- Lines the hole where a bolt passes up through a frame tube and holds a vehicle's cargo box down.
- Frame tube: 40 mm square, 3 mm wall, with 32 mm of flat on its upper and lower faces. The box rests on the upper face.
- Bolt: M10, vertical, tightened to about 26 kN. Under its head lies a hardened washer 28 mm across and 4 mm thick, with a 10.5 mm hole.
- The welded box's threads may stand up to 3 mm off position in any direction, and the bolt must still go in.
- Outdoors, in road spray.
- 1,200 a year.

The bolt's 26 kN would pull a hollow tube's 3 mm walls together, so a sleeve has to carry it from face to face. It is exactly as long as the tube is high, 40 mm.

The bore follows from the position error: 10 mm of bolt plus 3 mm each way needs 16 mm, and 17 gives 3.5 mm all round. Even with the bolt hard against one side, the 28 mm washer still laps the rim of the bore.

A 4 mm wall makes the outside 25 mm, inside the 32 mm flat, with room for a weld. The section is 264 mm², so the clamp load gives 26,000 / 264 = 98 MPa with the bolt in the middle. Hard against one side, the bolt pulls 3.5 mm off the axis and bends the sleeve too. Its section modulus is 1,206 mm³, so that adds 26,000 × 3.5 / 1,206 = 75 MPa, and the edge nearest the bolt sees 173 MPa against 235 for S235.

That is a stock thick-walled tube, so the piece is simply sawn to length. It is welded into the frame tube, ground flush and coated with the frame.

The part in build123d (millimetres):

```python
"""Seat sleeve."""

from build123d import *

TUBE = 40
SEAT_D = 25
SEAT_WALL = 4
PLAN = Plane.XY
ADD = Mode.ADD
CUT = Mode.SUBTRACT
FAR = 2000


def pair(size, about=0):
    return about - size, about + size


def rounds(d, plane, start, end, points=((0, 0),), mode=ADD):
    with Locations([plane.offset(start).location * Pos(*p) for p in points]):
        Cylinder(d / 2, end - start, align=(Align.CENTER, Align.CENTER, Align.MIN), mode=mode)


def holes(d, plane, points=((0, 0),), start=-FAR, end=FAR):
    rounds(d, plane, start, end, points, CUT)


d = SEAT_D
wall = SEAT_WALL

with BuildPart() as p:
    rounds(d, PLAN, *pair(TUBE / 2))
    holes(d - 2 * wall, PLAN)

result = p.part
```
